- Purpose: to connect a microplate carrier to the nut that drives it sideways. The nut lies behind the carrier's end, so the part has to reach out to it.
- Datum: the carrier's flat side face, 9 mm high, and its rear end. The screw runs square to that face, 24 mm behind the end and 1.5 mm above the face's mid-height.
- Nut: Tr5x4, body 8 mm, flange 20 x 3 mm, two fixing holes 14 mm apart. Its flange sits in the plane of the side face, toward the motor.
- Load: at most 58 N along the screw. Wells must be found by counted steps, so it may not give noticeably.
- Room: a wall lining comes within 13 mm of the side face. Measured from the screw axis, walls limit the part to 53 mm forward and 17 mm back. The carriage is 19 mm below the axis, but the carrier's guide rail and a stop pin stand on it, under the part's path, and reach up to 11 mm below the axis.
- Quantity: 600 a year, used in a dark chamber at up to 40 °C.

The screw pushes square to the link, beyond the end of the carrier, so the link is a short cantilever and its thickness matters most.

With 8 mm aluminium plate, 21 mm high, the weakest section is at the screw hole nearer the nut, 30 mm from the screw axis: 58 x 30 / ((21 - 3.4) x 8² / 6) = 9 MPa. The nut moves by about 58 x 30³ / (3 x 69 000 x 896) = 0.008 mm, which no well will notice. The plate and its low screw heads also fit in the 13 mm beside the carrier.

It is 63 mm long and overlaps the carrier's side by 27 mm. That gives room for two M3 screws 16 mm apart, which stop it from turning. Its front edge is 51 mm ahead of the screw axis, 2 mm inside the limit. Its lower edge is 10 mm below the axis and passes 1 mm above the rail and the stop pin, so it can't be made deeper there.

The nut's body passes through an 8.5 mm hole, and its flange is screwed into two M3 threads. The outline is laser-cut from 6061; the holes are drilled and tapped in a jig. Black anodising keeps reflections down.

The model, in build123d:

```python
"""Cross link, drawn where it sits in the whole machine: x runs to the rear, z up.

The carrier's side face is at y = 57 and its rear end at x = 232; the screw axis is at x = 256, z = 107.
Many of the constants and screws listed here belong to other parts; the link itself is built in the last lines.
"""

from build123d import *

LENGTH, HALF, BOTTOM, TOP = 540, 196, 28.5, 325
SKIN, FLANGE, PANEL = 1.5, 18, 1
REAR = LENGTH - SKIN  # outer face of the rear panel
FAN = (-125, 243)
COOLER = (-123, 82)
INLET = (134, 58)
GAS = (172, 107)
PLUG = (-5, 88)
COOLER_EARS, FAN_HOLES = [(22, 32), (-23, -35)], 82.5
PLATE, BASE_Z, DECK_Z, FRAME_X, PARTITION_X, BRIDGE_X = 8, 30, 134, -22, 312, 330
FLOOR, DECK, INSIDE = BASE_Z + PLATE, DECK_Z + PLATE, FRAME_X + PLATE
SIDES = (134, -153)
DECK_HALF = 187
FRAME_TOP = 321
BASE_END = 528
HOOD_WALL_X = 388
HOOD_WALL = 2
READ_X, READ_Y = 100, -15  # the optical axis
BUSH_HEIGHT = 15
STAGE_RODS, CARRIAGE_X, CARRIAGE_Z, STAGE_SCREW = (90, -120), 238, 80, (-60, 60.5)
CARRIAGE_TOP = CARRIAGE_Z + PLATE
RAIL_X = 217
CROSS_SCREW = (256, 107)
CROSS_MOTOR_Y = -20
GUIDE_HEIGHT = 13
CARRIER_Z = CARRIAGE_TOP + GUIDE_HEIGHT
CARRIER_HALF = 72
CARRIER_THICK = 9
PUSHER_Y = -62.6
RUNNER = 4
DOOR_HALF = 130
NOTCHES = (113.25, -113.25, 86)
HEATER_GAP = 5
HEATER = (216, 250)
PAN_DEPTH = 3
DRAWER_X, DRAWER_Z, DRAWER_RODS, DRAWER_BUSH_X, DRAWER_SCREW = -36, 164, (62, -162), 171, (-162, 222)
DRAWER_TOP = DRAWER_Z + PLATE
BACK_X = 170
SLOT_PITCH = 30
SLOT_Y = -59
CLIP_SPAN = 69
LINK_Y = -95
SLOTS = [READ_X - SLOT_PITCH * k for k in (4, 3, 2, 1)]
LANDS = [x + SLOT_PITCH / 2 for x in SLOTS[::2]]
SHUTTER_RODS, SHUTTER_Z, SHUTTER_THICK, SHUTTER_SPRING, SLEEVE_END = (-48, -118), 153, 3, 215, 28
SILL_Z = 151
LIFT = (45, 100)
COLUMN_Y = 130
BRACKET = 3
ARM_Z = 146
LIFT_GUIDE_Z = 174.5
LIFT_MOTOR_Z = 215
PORT_Z = 255
GALLOWS_Z = 300
BARREL_FLANGE = 3
DETECTOR_HEIGHT = 10
MONO, MONO_WALL, MONO_FLOOR, LID, BEAM, SLIT_Y, WHEEL_R, GRATING_X = (150, 96, 52), 6, 4, 2, 28, 28, 18, 44
MODULES = (90, 110)
MONOS = [Pos(228, 135, DECK), Pos(456, -36, DECK) * Rot(0, 0, -90)]  # excitation, emission
GRATING_ANGLE = 20  # 1200 lines a mm: 230 to 1000 nm between 8 and 38 degrees, counted from the zero order
BOARD_X = 474
BOARD_Y = 20
BOARD_Z = 247
TRAY_LEG = 108
BOARD_HOLES = [(x, y) for x in (-54, 54) for y in (-77, 0, 77)]
SUPPLY = (420, 90)
REFERENCE = (480, 160, DECK)
UP, DOWN, FRONT, BACK, LEFT, RIGHT = (0, 0, 1), (0, 0, -1), (-1, 0, 0), (1, 0, 0), (0, 1, 0), (0, -1, 0)
ON = (Align.CENTER, Align.CENTER, Align.MIN)
CUT = Mode.SUBTRACT


def facing(way, *points):
    """Places whose z points that way."""
    return [Plane(p, x_dir=(0, 1, 0) if way[0] else (1, 0, 0), z_dir=way).location for p in points]


def grid(places, a, b=0):
    """Two or four places at centres a x b about each given one."""
    return [p * Pos(x, y) for p in places for x in sorted({-a / 2, a / 2}) for y in sorted({-b / 2, b / 2})]


def on_monos(places):
    return [m * p for m in MONOS for p in places]


STAGE_MOTOR, DRAWER_MOTOR = facing(FRONT, (PARTITION_X + PLATE, *STAGE_SCREW), (BRIDGE_X + PLATE, *DRAWER_SCREW))
STAGE_NUT, DRAWER_NUT = facing(BACK, (CARRIAGE_X + PLATE / 2, *STAGE_SCREW), (BACK_X + PLATE, *DRAWER_SCREW))
CROSS_MOTOR, = facing(LEFT, (CROSS_SCREW[0], CROSS_MOTOR_Y, CROSS_SCREW[1]))
CROSS_NUT, = facing(RIGHT, (CROSS_SCREW[0], READ_Y + CARRIER_HALF, CROSS_SCREW[1]))
LIFT_MOTOR, = facing(DOWN, (*LIFT, LIFT_MOTOR_Z))
LIFT_NUT = Pos(*LIFT, ARM_Z + BRACKET)
STAGE_BUSHES = facing(DOWN, *[(CARRIAGE_X, y, CARRIAGE_Z) for y in STAGE_RODS])
DRAWER_BUSHES = facing(UP, *[(DRAWER_BUSH_X, y, DRAWER_TOP) for y in DRAWER_RODS])
STAGE_ROD_Z, DRAWER_ROD_Z = CARRIAGE_Z - BUSH_HEIGHT, DRAWER_TOP + BUSH_HEIGHT
CROSS_GUIDE = Pos(RAIL_X, READ_Y, CARRIAGE_TOP) * Rot(0, 0, 90)
LIFT_GUIDE = Plane((LIFT[0], COLUMN_Y, LIFT_GUIDE_Z), x_dir=UP, z_dir=RIGHT).location
CARRIER = Pos(READ_X, READ_Y, CARRIER_Z)
ROD_ENDS = [*facing(FRONT, *[(FRAME_X, y, STAGE_ROD_Z) for y in STAGE_RODS], *[(FRAME_X, y, DRAWER_ROD_Z) for y in DRAWER_RODS]),
            *facing(BACK, *[(PARTITION_X + PLATE, y, STAGE_ROD_Z) for y in STAGE_RODS], *[(BRIDGE_X + PLATE, y, DRAWER_ROD_Z) for y in DRAWER_RODS])]  # in reamed seats
BARREL, CONDENSER, COLLIMATOR = [Pos(READ_X, READ_Y, z) for z in (ARM_Z + BRACKET, FLOOR + DETECTOR_HEIGHT, GALLOWS_Z + BRACKET)]
HEATERS = [*facing(UP, (READ_X, READ_Y, DECK_Z - HEATER_GAP)), *facing(DOWN, (READ_X, READ_Y, FLOOR + HEATER_GAP))]
HEATER_POSTS = grid([HEATERS[0], HEATERS[1] * Pos(0, 0, -PAN_DEPTH)], HEATER[0] - 16, HEATER[1] - 16)
BOARD = Pos(BOARD_X, BOARD_Y, BOARD_Z)
SLITS = [Plane((0, y, BEAM), x_dir=UP, z_dir=FRONT).location for y in (-SLIT_Y, SLIT_Y)]  # fibre side, lamp or tube side
WHEEL = Plane((0, WHEEL_R - SLIT_Y, BEAM), x_dir=UP, z_dir=BACK).location
GRATING, = facing(DOWN, (GRATING_X, 0, MONO[2] + LID))
COUNTER, = facing(LEFT, (READ_X, COLUMN_Y + BRACKET, PORT_Z))
FAN_SEAT, COOLER_SEAT, INLET_SEAT, GAS_SEAT, PLUG_SEAT = facing(BACK, *[(REAR, *p) for p in (FAN, COOLER, INLET, GAS, PLUG)])
EARTH_STUD, = facing(FRONT, (REAR, 15, 55))  # its head lies flush
EARTHS = [Pos(505, 60, FLOOR), Pos(505, 35, FLOOR), EARTH_STUD * Pos(0, 0, PANEL)]  # inlet's earth, bonding point, rear panel
HINGES = [(FRAME_X, s * (DOOR_HALF + 5.3)) for s in (1, -1)]
WALL_TIES = [(x, y) for x in (5, 215) for y in SIDES] + [(PARTITION_X + PLATE / 2, y) for y in (-100, 60)]
COVER_EDGE = FLANGE / 2 + 1
HEMS = facing(DOWN, *[(x, s * (HALF - COVER_EDGE - 0.5), BOTTOM) for x in (25, 280) for s in (-1, 1)])  # toothed washers earth the cover here
SUPPLY_FEET = grid(facing(DOWN, (*SUPPLY, BASE_Z)), 0, 78)
RETAINERS = [(x, SLOT_Y + s * (CLIP_SPAN + 4)) for x in LANDS for s in (-1, 1)]
LIFT_RAIL_HOLES = (-12.5, 12.5)
KEEPER_HOLES = [(x, PUSHER_Y + 8) for x in (68, 116)]
LID_HOLES = [(x, s * (MONO[1] - MONO_WALL) / 2) for x in (20, MONO[0] - 20) for s in (-1, 1)]
MONO_HOLES = [(75, -24), (75, 24), (114, 0)]
MIRROR_HOLES = facing(BACK, *[(MONO[0], y, BEAM + z) for y, z in ((0, -2), (-24, -9), (24, -9), (0, 10))])
SLIT_HOLES, WHEEL_HOLES, GRATING_HOLES = grid(SLITS, 16), grid([WHEEL * Rot(180, 0, 0)], 32), grid([GRATING], 23, 23)
SCREWS = {
    "Base screw": ("ISO4762 M4x16", facing(DOWN, *[(*p, BASE_Z) for p in WALL_TIES])),
    "Sill screw": ("ISO4762 M4x16", facing(DOWN, *[(FRAME_X + PLATE / 2, y, BASE_Z) for y in (-120, 120)])),
    "Deck screw": ("ISO4762 M4x16", facing(UP, *[(*p, DECK) for p in WALL_TIES])),
    "Frame screw": ("ISO4762 M4x16", facing(FRONT, *[(FRAME_X, y, DECK_Z + PLATE / 2) for y in (-112, 112)])),
    "Bridge screw": ("ISO4762 M4x16", facing(DOWN, *[(BRIDGE_X + PLATE / 2, y, DECK_Z) for y in (-160, 50)])),
    "Rod screw": ("ISO4762 M5x10", [p * Pos(0, 0, 1.2) for p in ROD_ENDS]),
    "Rail screw": ("ISO4762 M4x16", facing(FRONT, *[(FRAME_X, y, FRAME_TOP - PLATE / 2) for y in (-120, -40, 40, 120)])),
    "Collar screw": ("ISO4762 M3x16", facing(BACK, *[(INSIDE, *p) for p in ((-100, SILL_Z), (-22, SILL_Z), (48.5, 268), (-128, 279.5))])),
    "Hood screw": ("ISO7380 M3x8", [facing(way, (x, way[1] * (DECK_HALF + SKIN), DECK_Z + PLATE / 2))[0] for way in (LEFT, RIGHT) for x in (20, 190, 360)]),
    "Hood wall screw": ("ISO7380 M4x8", facing(UP, *[(HOOD_WALL_X + 12, y, DECK + HOOD_WALL) for y in (-150, 0, 150)])),
    "Stage bush screw": ("ISO7380 M5x16", grid([p * Pos(0, 0, -PLATE) * Rot(180, 0, 0) for p in STAGE_BUSHES], 50, 30.5)),
    "Drawer bush screw": ("ISO7380 M5x16", grid([p * Pos(0, 0, -PLATE) * Rot(180, 0, 0) for p in DRAWER_BUSHES], 50, 30.5)),
    "Stage motor screw": ("ISO4762 M3x12", grid([STAGE_MOTOR * Pos(0, 0, PLATE)], 31, 31)),  # NEMA 17
    "Drawer motor screw": ("ISO4762 M3x12", grid([DRAWER_MOTOR * Pos(0, 0, PLATE)], 31, 31)),
    "Cross motor screw": ("ISO4762 M2.5x12", grid([CROSS_MOTOR * Pos(0, 0, PLATE)], 23, 23)),  # NEMA 11
    "Lift motor screw": ("ISO4762 M2.5x6", grid([LIFT_MOTOR * Pos(0, 0, BRACKET)], 23, 23)),
    "Stage nut screw": ("ISO7380 M3x10", grid([STAGE_NUT * Pos(0, 0, 3.5)], 16)),
    "Drawer nut screw": ("ISO7380 M3x10", grid([DRAWER_NUT * Pos(0, 0, 3.5)], 16)),
    "Cross nut screw": ("ISO7380 M3x10", grid([CROSS_NUT * Pos(0, 0, 3)], 14)),
    "Lift nut screw": ("ISO7380 M3x6", grid([LIFT_NUT * Pos(0, 0, 3)], 14)),
    "Nut block screw": ("ISO7380 M4x16", grid(facing(UP, (CARRIAGE_X, STAGE_SCREW[0], CARRIAGE_TOP)), 0, 20)),
    "Motor plate screw": ("ISO7380 M3x12", grid(facing(DOWN, (CROSS_SCREW[0], CROSS_MOTOR_Y + PLATE / 2, CARRIAGE_Z)), 15)),
    "Cross link screw": ("ISO7380 M3x16", grid(facing(LEFT, (RAIL_X + 1, READ_Y + CARRIER_HALF + PLATE, CARRIER_Z + CARRIER_THICK / 2)), 16)),
    "Cross rail screw": ("ISO4762 M3x8", [CROSS_GUIDE * Pos(x, 0, 3.5) for x in (-75, -50, 50, 75)]),
    "Lift rail screw": ("ISO4762 M4x8", [LIFT_GUIDE * Pos(x, 0, -BRACKET) * Rot(180, 0, 0) for x in LIFT_RAIL_HOLES]),
    "Carrier screw": ("ISO7380 M3x12", grid([CROSS_GUIDE * Pos(0, 0, GUIDE_HEIGHT + CARRIER_THICK)], 20, 20)),
    "Arm screw": ("ISO7380 M3x6", grid([LIFT_GUIDE * Pos(0, 0, GUIDE_HEIGHT + BRACKET)], 20, 20)),
    "Keeper screw": ("ISO7380 M3x8", [CARRIER * Pos(*p, CARRIER_THICK + 1) for p in KEEPER_HOLES]),
    "Runner screw": ("ISO7380 M3x10", [CARRIER * p for p in facing(LEFT, *[(x, CARRIER_HALF + RUNNER, 5.5) for x in (-30, 60)])]),
    "Head screw": ("ISO7380 M3x6", grid([BARREL * Pos(0, 0, BARREL_FLANGE)], 28)),
    "Collimator screw": ("ISO7380 M3x10", [COLLIMATOR]),  # draws it against three set screws, which aim it
    "Aiming screw": ("ISO4026 M3x5", [COLLIMATOR * Rot(0, 0, a) * Pos(0, 9, 0.5) for a in (0, 120, 240)]),
    "Condenser screw": ("ISO7380 M3x8", grid([CONDENSER * Pos(0, 0, BARREL_FLANGE)], 32)),
    "Detector screw": ("ISO4762 M4x16", grid(facing(DOWN, (READ_X, READ_Y, BASE_Z)), 0, 30)),
    "Upper heater screw": ("ISO7380 M3x12", [p * Pos(0, 0, HEATER_GAP + PLATE) for p in HEATER_POSTS[:4]]),
    "Lower heater screw": ("ISO7380 M3x12", [p * Pos(0, 0, PAN_DEPTH + HEATER_GAP + PLATE) for p in HEATER_POSTS[4:]]),
    "Column screw": ("ISO4762 M4x10", facing(UP, *[(x, COLUMN_Y + 17, DECK + BRACKET) for x in (35, 95)])),
    "Counter screw": ("ISO4762 M3x8", grid([COUNTER * Pos(0, 0, -BRACKET) * Rot(180, 0, 0)], 28)),
    "Back screw": ("ISO7380 M4x16", facing(DOWN, *[(BACK_X + PLATE / 2, y, DRAWER_Z) for y in (-128, -80, 20)])),
    "Retainer screw": ("ISO7380 M3x8", facing(UP, *[(*p, DRAWER_TOP + 0.8) for p in RETAINERS])),
    "Slot board screw": ("ISO7380 M3x5", facing(UP, *[(x, LINK_Y, DRAWER_TOP - 2.4) for x in (*LANDS, READ_X - SLOT_PITCH / 2)])),
    "Shutter screw": ("ISO7380 M4x10", facing(FRONT, *[(DRAWER_X - SHUTTER_THICK, y, SHUTTER_Z) for y in SHUTTER_RODS])),
    "Spring screw": ("ISO7380 M4x8", facing(BACK, *[(SLEEVE_END + SHUTTER_SPRING + 1, y, SHUTTER_Z) for y in SHUTTER_RODS])),
    "Hinge screw": ("ISO10642 M3x14", facing(BACK, *[(INSIDE, y, z) for _, y in HINGES for z in (106, 122)])),
    "Door stop screw": ("ISO4762 M3x6", facing(FRONT, *[(FRAME_X, y, 122) for y in NOTCHES[:2]])),
    "Box screw": ("ISO4762 M4x10", on_monos([Pos(*p, MONO_FLOOR) for p in MONO_HOLES])),
    "Lid screw": ("ISO7380 M3x8", on_monos([Pos(*p, MONO[2] + LID) for p in LID_HOLES])),
    "Fibre screw": ("ISO7380 M3x8", on_monos([p * Pos(0, 0, 2.3) for p in SLIT_HOLES[:2]])),
    "Slit screw": ("ISO7380 M3x6", on_monos([p * Pos(0, 0, 0.3) for p in SLIT_HOLES[2:]])),
    "Wheel motor screw": ("ISO7380 M3x6", on_monos([p * Pos(0, 0, 1) for p in WHEEL_HOLES])),
    "Grating motor screw": ("ISO4762 M2.5x6", on_monos([p * Pos(0, 0, LID) for p in GRATING_HOLES])),
    "Holder set screw": ("ISO4026 M3x5", on_monos([GRATING * Rot(0, 0, GRATING_ANGLE) * p for p in facing(BACK, (7.5, 0, 10.5))])),
    "Wheel set screw": ("ISO4026 M3x4", on_monos([WHEEL * p for p in facing(BACK, (4.5, 0, 13.5))])),
    "Mirror screw": ("ISO4762 M3x14", on_monos(MIRROR_HOLES[:1])),  # draws the mirror against three set screws, which tip, tilt and focus it
    "Focus screw": ("ISO4026 M3x8", on_monos(MIRROR_HOLES[1:])),
    "Module screw": ("ISO4762 M4x10", grid([m * Pos(-length - 6, SLIT_Y, 4) for m, length in zip(MONOS, MODULES)], 0, 24)),
    "Reference screw": ("ISO4762 M4x16", grid(facing(DOWN, (*REFERENCE[:2], DECK_Z)), 0, 24)),
    "Supply screw": ("ISO4762 M3x20", [p * Pos(0, 0, 0.8) for p in SUPPLY_FEET]),
    "Earth screw": ("ISO4762 M4x8", [p * Pos(0, 0, 1.3) for p in EARTHS[:2]]),
    "Tray screw": ("ISO4762 M4x8", facing(UP, *[(x, TRAY_LEG + 11, DECK + SKIN) for x in (465, 498)])),
    "Board screw": ("ISO7380 M3x6", [BOARD * Pos(*p, 1.6) for p in BOARD_HOLES]),
    "Fascia screw": ("TAPPING 3.5x14", facing(BACK, *[(INSIDE, s * y, z) for y, z in ((168, 78), (180, 265)) for s in (-1, 1)])),
    "Brow screw": ("TAPPING 3.5x19", facing(BACK, *[(INSIDE, y, 303) for y in (-165, 165)])),
    "Cap screw": ("TAPPING 3.5x19", facing(BACK, *[(INSIDE, y, 303) for y in (-140, 140)])),
    "Pod screw": ("TAPPING 3.5x19", facing(BACK, (INSIDE, 88, 272), (INSIDE, 155, 268))),
    "Panel screw": ("ISO7045 M3x5", facing(BACK, *[(REAR, y, z) for y in (-54, 48.5) for z in (247, 272)])),
    "Flange screw": ("ISO7045 M4x8", facing(DOWN, *[(BASE_END - 8, y, BASE_Z - PANEL) for y in (-125, -15, 95)])),
    "Fan screw": ("ISO4762 M4x35", grid([FAN_SEAT * Pos(0, 0, -26) * Rot(180, 0, 0)], FAN_HOLES, FAN_HOLES)),
    "Cooler screw": ("ISO7380 M3x8", [COOLER_SEAT * Pos(*p) for p in COOLER_EARS]),
    "Inlet screw": ("ISO7380 M3x8", grid([INLET_SEAT * Pos(0, 0, 4)], 0, 40)),
    "Cover screw": ("ISO7045 M4x6", facing(BACK, *[(LENGTH, y, TOP - COVER_EDGE) for y in (-150, 0, 150)], *[(LENGTH, s * (HALF - COVER_EDGE), z) for s in (-1, 1) for z in (62, 205)])),
    "Hem screw": ("ISO7380 M4x8", [p * Pos(0, 0, 0.5) for p in HEMS]),
}
CLEARANCE = {2.5: 2.9, 3: 3.4, 3.5: 3.9, 4: 4.5, 5: 5.5}


def sized(name):
    """Diameter and length of that screw."""
    return map(float, SCREWS[name][0].split()[1].lstrip("M").split("x"))


def heads(name):
    return SCREWS[name][1]


def block(x0, x1, y0, y1, z0, z1, mode=Mode.ADD):
    with Locations((x0, y0, z0)):
        Box(x1 - x0, y1 - y0, z1 - z0, align=Align.MIN, mode=mode)


def round_bar(d, z0, z1, places=(Pos(),), mode=Mode.ADD):
    with Locations(*[p * Pos(0, 0, z0) for p in places]):
        Cylinder(d / 2, z1 - z0, align=ON, mode=mode)


def bore(d, z0, z1, places=(Pos(),)):
    round_bar(d, z0, z1, places, CUT)


def clear(*names):
    """Clearance holes for these screws."""
    for name in names:
        d, length = sized(name)
        bore(CLEARANCE[d], -length, 0, heads(name))


def tap(*names):
    """Tapped through holes for these screws."""
    for name in names:
        d, length = sized(name)
        bore(d, -length - 6, 0, heads(name))


y = READ_Y + CARRIER_HALF
with BuildPart() as plate:
    block(RAIL_X - 12, CROSS_SCREW[0] + 12, y, y + PLATE, CROSS_SCREW[1] - 10, CROSS_SCREW[1] + 11)
    bore(8.5, -PLATE, 0, [CROSS_NUT])
    clear("Cross link screw")
    tap("Cross nut screw")

result = plate.part
```
